Behind a motor's stator, this shield holds the rear bearing and a 6 Nm brake. From the stator's face, positive to the rear: a 6202 bearing (35 mm outside) sits from 7 to 18 mm, with a spring washer behind it that needs 1.5 mm; winding and circuit board, a ring 73.6 mm across with a 46.6 mm opening, reach to 12.5 mm; a rear housing with a 74 mm bore starts at 17.5 mm; and the brake stands at 22 mm, with a 27.96 mm pilot 1.5 mm long and three M3 screws at 32 mm radius (30, 150, 270 degrees). The stator is a cross, 85 mm over 54 mm arms. M4 tie screws pass at (±38.5, ±23) mm, 4 mm dowels at (23, 38.5) and (-23, -38.5), and M3 clamping screws at the mirrored places, hidden under the housing. Leads pass at 31.5 mm radius, from 75 to 120 degrees. IP41; 2,000 a year.

The shield is mostly a hollow with a hub in it, so it is die-cast in A380. The joint faces, spigot and bearing seat are then turned.

- The bearing's outer ring slides in a 35 mm seat that ends at 19.5 mm. That leaves the washer its 1.5 mm, and the washer takes up the shaft's growth with heat.
- The 28 mm opening behind the seat also centres the brake, so brake and bearing share one axis.
- A 73.96 mm spigot, 4.5 mm long, centres the rear housing and has an O-ring groove.
- The 5.5 mm end wall takes the brake's M3 threads. 6 Nm at 32 mm radius is only about 63 N on each screw.
- A curved window 5 mm wide passes the leads.
- The clamping screws' heads sink into counterbores 3.5 mm deep, so the housing closes over them.
- Pockets under the arms keep the walls even; cores have 2.5 degrees of draft.

The model, in FreeCAD:

```python
"""Rear shield."""

import math
import FreeCAD as App
import Part
from FreeCAD import Vector

PILOT_PLAY = 0.04
EDGE, LEAD = 0.3, 0.5  # broken edge, lead-in
CLEAR = {2.5: 2.9, 3: 3.4, 4: 4.5, 5: 5.5, 6: 6.6}
BEARING = {6000: (10, 26, 8), 6004: (20, 42, 12), 6005: (25, 47, 12), 6202: (15, 35, 11), 6204: (20, 47, 14), 6804: (20, 32, 7)}
GLAND_W = 2
GLAND_DEPTH = 1.15
DOWEL_D = 4
FRAME, ARM, ARM_R, GROOVE_R = 85, 54, 3, 6  # the cross-shaped section
SHIELD_L = 17.5
TIE_X, TIE_Y = 38.5, 23  # tie screws
TIES = [(i * TIE_X, j * TIE_Y) for i in (1, -1) for j in (1, -1)]
DOWELS = [(TIE_Y, TIE_X), (-TIE_Y, -TIE_X)]
STOCK, DRAFT, CORE_DRAFT = 0.5, 1, 2.5
ROOM_D = 75.5
HUB_WALL = 3.5
REAR_BEARING_Z, REAR_LIP_D, WAVE_GAP = 7, 28, 1.5
SPIGOT_D, SPIGOT_L, GLAND_Z = 74, 4.5, 1
SHIELD_WALL = 5.5
LEAD_R, WINDOW_W, WINDOW_FROM, WINDOW_TO = 31.5, 5, 75, 120  # way of the leads
BAY_L = 77
BAY_W = 36
BAY_R = 2
BAY_WALL = 3.5
CORED_D = 3.6
STACK_SCREWS = [(-x, y) for x, y in DOWELS]
STACK_CBORE = 6
STACK_SEAT = 3.5
BRAKE_EAR_R = 32
BRAKE_EAR_AT = 30


def polar(r, angle):
    return r * math.cos(math.radians(angle)), r * math.sin(math.radians(angle))


def circle_of(d, count=4, start=45):
    return [polar(d / 2, start + k * 360 / count) for k in range(count)]


def slope(height, angle):
    return height * math.tan(math.radians(angle))


def turned(points):
    """A solid turned about z from the (r, z) corners of its half section."""
    corners = [Vector(r, 0, z) for r, z in points]
    face = Part.Face(Part.makePolygon(corners + corners[:1]))
    return face.revolve(Vector(0, 0, 0), Vector(0, 0, 1), 360)


def drilled(d, depth, x, y, z):
    """A drill of the given depth, down from z."""
    return Part.makeCylinder(d / 2, depth, Vector(x, y, z - depth))


def rounded(corners, z):
    """A wire at height z through square (x, y, radius) corners."""
    points = [Vector(x, y, z) for x, y, r in corners]
    count = len(points)
    arcs = []
    for k, p in enumerate(points):
        r = corners[k][2]
        u = (points[k - 1] - p).normalize()
        v = (points[(k + 1) % count] - p).normalize()
        arcs.append((p + u * r, p + (u + v) * (r * (1 - math.sqrt(0.5))), p + v * r))
    edges = []
    for k, arc in enumerate(arcs):
        edges.append(Part.Arc(*arc).toShape())
        edges.append(Part.LineSegment(arc[2], arcs[(k + 1) % count][0]).toShape())
    return Part.Wire(edges)


def cross(z, inset):
    """The motor's section: a square with its corners recessed."""
    a, b = FRAME / 2 - inset, ARM / 2 - inset
    r, g = ARM_R - inset, GROOVE_R + inset
    return rounded([(a, -b, r), (a, b, r), (b, b, g), (b, a, r), (-b, a, r), (-b, b, g),
                    (-a, b, r), (-a, -b, r), (-b, -b, g), (-b, -a, r), (b, -a, r), (b, -b, g)], z)


def bay(z, inset):
    """One corner of an end shield's room, which keeps its wall even under the four arms."""
    x0, x1 = ROOM_D / 2 - 10 + inset, BAY_L / 2 - inset
    y, r = BAY_W / 2 - inset, BAY_R - inset
    return rounded([(x0, -y, r), (x1, -y, r), (x1, y, r), (x0, y, r)], z)


def window(z, inset):
    """The curved slot for the leads."""
    h = WINDOW_W / 2 - inset

    def at(r, angle):
        return Vector(*polar(r, angle), z)

    middle = (WINDOW_FROM + WINDOW_TO) / 2
    outer, inner = LEAD_R + h, LEAD_R - h
    end_cap = at(LEAD_R, WINDOW_TO) + Vector(*polar(h, WINDOW_TO + 90), 0)
    start_cap = at(LEAD_R, WINDOW_FROM) + Vector(*polar(h, WINDOW_FROM - 90), 0)
    arcs = [
        Part.Arc(at(outer, WINDOW_FROM), at(outer, middle), at(outer, WINDOW_TO)),
        Part.Arc(at(outer, WINDOW_TO), end_cap, at(inner, WINDOW_TO)),
        Part.Arc(at(inner, WINDOW_TO), at(inner, middle), at(inner, WINDOW_FROM)),
        Part.Arc(at(inner, WINDOW_FROM), start_cap, at(outer, WINDOW_FROM)),
    ]
    return Part.Wire([arc.toShape() for arc in arcs])


SHIELD_TOP = SHIELD_L + SPIGOT_L
SHIELD_HUB_Z = REAR_BEARING_Z - 1
SHIELD_SEAT_Z = REAR_BEARING_Z + BEARING[6202][2] + WAVE_GAP

bore, floor, top = BEARING[6202][1], SHIELD_TOP - SHIELD_WALL, SHIELD_TOP + STOCK
hub = bore / 2 + HUB_WALL

# Drafted outside, and the turned spigot with its gland
body = Part.makeLoft([cross(0, slope(STOCK, DRAFT)), cross(SHIELD_L, slope(SHIELD_L + STOCK, DRAFT))], True, True)
spigot_r = (SPIGOT_D - PILOT_PLAY) / 2
gland_r = SPIGOT_D / 2 - GLAND_DEPTH
gland_z = SHIELD_L + GLAND_Z
spigot = turned([(0, SHIELD_L), (spigot_r, SHIELD_L), (spigot_r, gland_z), (gland_r, gland_z),
                 (gland_r, gland_z + GLAND_W), (spigot_r, gland_z + GLAND_W),
                 (spigot_r, SHIELD_TOP - LEAD), (spigot_r - LEAD, SHIELD_TOP), (0, SHIELD_TOP)])
shield = body.fuse(spigot).removeSplitter()

# Room for winding head and board, the bearing hub and the window for the leads
room_r = ROOM_D / 2 - slope(floor, CORE_DRAFT)
hub_r = hub + slope(floor - SHIELD_HUB_Z, CORE_DRAFT)
cuts = [turned([(0, -STOCK), (ROOM_D / 2, -STOCK), (room_r, floor - 3), (room_r - 3, floor),
                (hub_r + 1, floor), (hub_r, floor - 1), (hub, SHIELD_HUB_Z),
                (bore / 2 + LEAD, SHIELD_HUB_Z), (bore / 2, SHIELD_HUB_Z + LEAD), (bore / 2, SHIELD_SEAT_Z),
                (REAR_LIP_D / 2, SHIELD_SEAT_Z), (REAR_LIP_D / 2, SHIELD_TOP), (0, SHIELD_TOP)])]
cuts.append(Part.makeLoft([window(floor - 0.5, slope(top - floor + 0.5, CORE_DRAFT)), window(top, 0)], True, True))

bay_depth = SHIELD_L - BAY_WALL + STOCK
bay_core = Part.makeLoft([bay(-STOCK, 0), bay(bay_depth - STOCK, slope(bay_depth, CORE_DRAFT))], True, True)
for k in range(4):
    cuts.append(bay_core.rotated(Vector(0, 0, 0), Vector(0, 0, 1), k * 90))

for x, y in TIES:
    cuts.append(drilled(CLEAR[4], SHIELD_L, x, y, SHIELD_L))
cored_depth = SHIELD_L / 2 + STOCK
for x, y in STACK_SCREWS:
    cuts.append(Part.makeCone(CORED_D / 2, CORED_D / 2 - slope(cored_depth, CORE_DRAFT), cored_depth, Vector(x, y, -STOCK)))
    cuts.append(drilled(CLEAR[3], SHIELD_L, x, y, SHIELD_L))
    cuts.append(drilled(STACK_CBORE, STACK_SEAT, x, y, SHIELD_L))
sink_r = DOWEL_D / 2 + EDGE
for x, y in DOWELS:
    cuts.append(drilled(DOWEL_D + 0.02, SHIELD_L, x, y, SHIELD_L))
    cuts.append(Part.makeCone(sink_r, 0, sink_r, Vector(x, y, 0)))
for x, y in circle_of(2 * BRAKE_EAR_R, 3, BRAKE_EAR_AT):
    cuts.append(drilled(3, SHIELD_WALL + 1, x, y, SHIELD_TOP))

for tool in cuts:
    shield = shield.cut(tool)

result = shield.removeSplitter()
Part.show(result)
```
